A robot's upper arm ends in two cheeks, each with a large opening that must be shut against coolant spray (IP65) yet opened for service, with the same cover on both. Taking the elbow axis in the cheek's outer face as datum, the face is bounded by a 79 mm radius round the axis and a 69 mm radius round a point 180 mm below, joined by tangents. Its M4 threads lie on the centre line 71 mm above and 242 mm below, and in pairs 70.5 mm out at 9 above, 66 out at 86 below and 58.5 out at 198 below; pulleys stand 7 mm out of one opening, a curled cable bundle about 12 mm and the bracket that holds it 16 mm out of the other, a gasket takes 0.85 mm, and the yearly need is 800.

The cable bracket sets the depth. The shell is 21 mm high with a 4 mm wall, so its ceiling lies 17.85 mm above the cheek: 1.85 mm clear of the bracket, and about 6 mm more than the bundle needs, which lets the cables move as the elbow turns.

At 800 a year I stay with sand casting in A356, which needs only a pattern and a core box. The outline follows the cheek's face. Above a short upright rim the sides lean in by 15 mm, so the pattern draws easily, and the top edge is rounded by 7 mm.

Eight M4 screws hold it. Each runs through a cast boss that stands on the sealing face, so the gasket is squeezed at the screw and the shell isn't bent. The heads sit in Ø8 wells on 5 mm of metal. Only the sealing face and the screw holes are machined. Two small plain studs stand on the outside.

The part in build123d (millimetres):

```python
"""Arm cover."""

import math
from functools import cache
from typing import NamedTuple
from build123d import *

ARM = 529  # shoulder axis to elbow axis
SEATED = 0.85
COVER_WALL = 4
STUD_D, STUD_H, STUD_PITCH = 13, 4, 66  # a pair of small bosses on the outside
FORK_R, FORK_LOW_R, FORK_LOW_Z = 79, 69, 349  # outline at the covers
ARM_COVER_H, ARM_COVER_BEVEL, ARM_STUDS_Z = 21, 15, 340
THREAD = {3: 0.5, 4: 0.7, 5: 0.8, 6: 1, 8: 1.25}
CLEAR = {3: 3.4, 4: 4.5, 5: 5.5, 6: 6.6, 8: 9}
SINK = {3: 6, 4: 8, 5: 10, 6: 11, 8: 15}
DOWEL_L = {3: 12, 4: 10, 6: 18, 8: 20, 10: 22, 16: 35}  # ISO 2338
POINT = math.tan(math.radians(20))  # a 140 degree drill


def rounded(corners):
    """A polygon of (x, y) or (x, y, radius) corners, as a face that looks up."""
    ends = []
    for k, (x, y, *r) in enumerate(corners):
        p = Vector(x, y)
        if not any(r):
            ends.append((p, p, p))
            continue
        a, b = ((Vector(*corners[j % len(corners)][:2]) - p).normalized() for j in (k - 1, k + 1))
        half = math.radians(a.get_angle(b)) / 2
        run = r[0] / math.tan(half)
        ends.append((p + a * run, p + (a + b).normalized() * (r[0] / math.sin(half) - r[0]), p + b * run))
    edges = []
    for (a, m, b), (c, _, _) in zip(ends, ends[1:] + ends[:1]):
        edges += [Edge.make_three_point_arc(a, m, b)] if a != b else []
        edges += [Edge.make_line(b, c)] if (c - b).length > 1e-6 else []
    face = Face(Wire(edges))
    return face if face.normal_at().Z > 0 else -face


def lobes(r0, y0, r1, y1):
    """Two circles on the y axis, the first above the second, joined by their tangents."""
    s = (r0 - r1) / (y0 - y1)
    c = math.sqrt(1 - s * s)
    a, b, d, e = (r0 * c, y0 - r0 * s), (-r0 * c, y0 - r0 * s), (-r1 * c, y1 - r1 * s), (r1 * c, y1 - r1 * s)
    return Face(Wire([Edge.make_three_point_arc(a, (0, y0 + r0), b), Edge.make_line(b, d), Edge.make_three_point_arc(d, (0, y1 - r1), e), Edge.make_line(e, a)]))


def polar(r, angle):
    return r * math.cos(math.radians(angle)), r * math.sin(math.radians(angle))


def half_section(points):
    return Plane.XZ * rounded(points)


def both_sides(points):
    return [(way * x, y) for x, y in points for way in ((1, -1) if x else (1,))]


def level(z, x=0):
    return Plane((x, 0, z))


def back(plane):
    """The same plane seen from behind; its own y is kept."""
    return Plane(plane.origin, x_dir=-plane.x_dir, z_dir=-plane.z_dir)


def carried(place, plane):
    return Plane((place.location if isinstance(place, Plane) else place) * plane.location)


def rod(plane, d, length, x=0, y=0):
    """A round bar that rises from the plane, or sinks into it if the length is negative."""
    return Solid.make_cylinder(d / 2, abs(length), carried(plane, Plane((x, y, min(length, 0)))))


def spun(plane, points):
    return plane * Solid.revolve(half_section(points), 360, Axis.Z)


class Holes(NamedTuple):
    """Holes that sink into a plane. kind: drill, tap, ream, or flat for a flat floor."""
    at: Plane
    points: list
    d: float
    depth: float
    kind: str = "drill"
    through: bool = False

    @property
    def drilled(self):
        return self.depth + (0 if self.through else {"tap": 2 * THREAD.get(self.d, 0), "ream": 1}.get(self.kind, 0))

    @property
    def core(self):
        return {"tap": round(self.d - THREAD.get(self.d, 0), 2), "ream": self.d - (0.25 if self.d > 13 else 0.2)}.get(self.kind, self.d)

    def solids(self):
        r, c = self.d / 2, self.core / 2
        floor = [(0, -self.depth)] if self.through or self.kind == "flat" else [(c, -self.depth), (c, -self.drilled)] * (c < r) + [(0, -self.drilled - c * POINT)]
        hole = spun(Plane.XY, [(0, 0), (r, 0), (r, -self.depth), *floor])
        return [self.at.location * Pos(x, y) * hole for x, y in self.points]


class Dowel(NamedTuple):
    """A pin that clocks a ring of screws; half of it is pressed into the piece below the plane."""
    at: Plane
    point: tuple
    d: int

    @property
    def length(self):
        return DOWEL_L[self.d]

    def on(self, place):
        return self._replace(at=carried(place, self.at))

    def reversed(self):
        return self._replace(at=back(self.at), point=(-self.point[0], self.point[1]))

    def below(self, through=0):
        return Holes(self.at, [self.point], self.d, through or self.length / 2, "ream", bool(through))

    def above(self):
        return Holes(back(self.at), [(-self.point[0], self.point[1])], self.d, self.length / 2 + 0.5, "ream")

    def clear(self, thick):
        return self._replace(at=self.at.offset(thick)).below(thick)


class Bolts(NamedTuple):
    """Screws whose thread starts in the plane; their heads bear grip above it."""
    at: Plane
    points: list
    m: int
    grip: float
    length: int
    kind: str = "Screw"

    def on(self, place):
        return self._replace(at=carried(place, self.at))

    def tapped(self, through=0):
        return Holes(self.at, self.points, self.m, through or round(self.length - self.grip + 2 * THREAD[self.m], 1), "tap", bool(through))

    def clear(self, past=0):
        return Holes(self.at.offset(self.grip), self.points, CLEAR[self.m], self.grip + past, through=True)

    def sunk(self, height):
        return Holes(self.at.offset(self.grip + height), self.points, SINK[self.m], height, "flat")

    def bosses(self, d, length, start=0):
        return [rod(self.at.offset(start), d, length, x, y) for x, y in self.points]

    def dowel(self, d, angle=0):
        return Dowel(self.at, polar(math.hypot(*self.points[0]), angle), d)


def machine(cuts):
    """Takes the machined features out of the part that is being built."""
    for cut in cuts:
        add(cut.solids(), mode=Mode.SUBTRACT, clean=False)


def stud():
    return spun(Plane.XY, [(0, -2), (STUD_D / 2 + 1.5, -2), (STUD_D / 2, STUD_H, 1.5), (0, STUD_H)])


ARM_COVER_BOLTS = Bolts(Plane.XY, both_sides([(0, ARM + 71), (70.5, ARM + 9), (66, 443), (58.5, 331), (0, FORK_LOW_Z - 62)]), 4, 5 + SEATED, 14, "Cover screw")


def cover_cuts(bolts, height):
    bolts = bolts._replace(at=bolts.at.offset(SEATED), grip=bolts.grip - SEATED)
    return [bolts.sunk(height - bolts.grip), bolts.clear()]


def cover_bosses(bolts, d):
    return [Pos(*p) * Solid.make_cone(d / 2, d / 2 + 1.5, 40, level(-1)) for p in bolts.points]


def arm_cover_form(wall=0):
    """Origin in the cover's sealing face, 529 mm below the elbow axis; y toward that axis, z outward."""
    rows = ((0, wall), (4 - 0.4 * wall, wall + 0.2), (ARM_COVER_H - wall, ARM_COVER_BEVEL + 0.45 * wall))
    with BuildPart() as form:
        loft([level(z) * lobes(FORK_R - inset, ARM, FORK_LOW_R - inset, FORK_LOW_Z) for z, inset in rows], ruled=True)
        fillet(form.edges().group_by(Axis.Z)[-1], 7 - wall)
    return form.part


@cache
def arm_cover_skin():
    with BuildPart() as skin:
        add(arm_cover_form())
        with Locations((-STUD_PITCH / 2, ARM_STUDS_Z, ARM_COVER_H), (STUD_PITCH / 2, ARM_STUDS_Z, ARM_COVER_H)):
            add(stud())
    return skin.part


@cache
def arm_cover_room():
    with BuildPart() as room:
        add(arm_cover_form(COVER_WALL))
        add(cover_bosses(ARM_COVER_BOLTS, 12), mode=Mode.SUBTRACT)
    return room.part


ARM_COVER_CUTS = cover_cuts(ARM_COVER_BOLTS.on(level(-SEATED)), ARM_COVER_H)


@cache
def make_arm_cover():
    with BuildPart() as cover:
        add(arm_cover_skin())
        add(arm_cover_room(), mode=Mode.SUBTRACT)
        machine(ARM_COVER_CUTS)
    return cover.part


result = make_arm_cover()
```
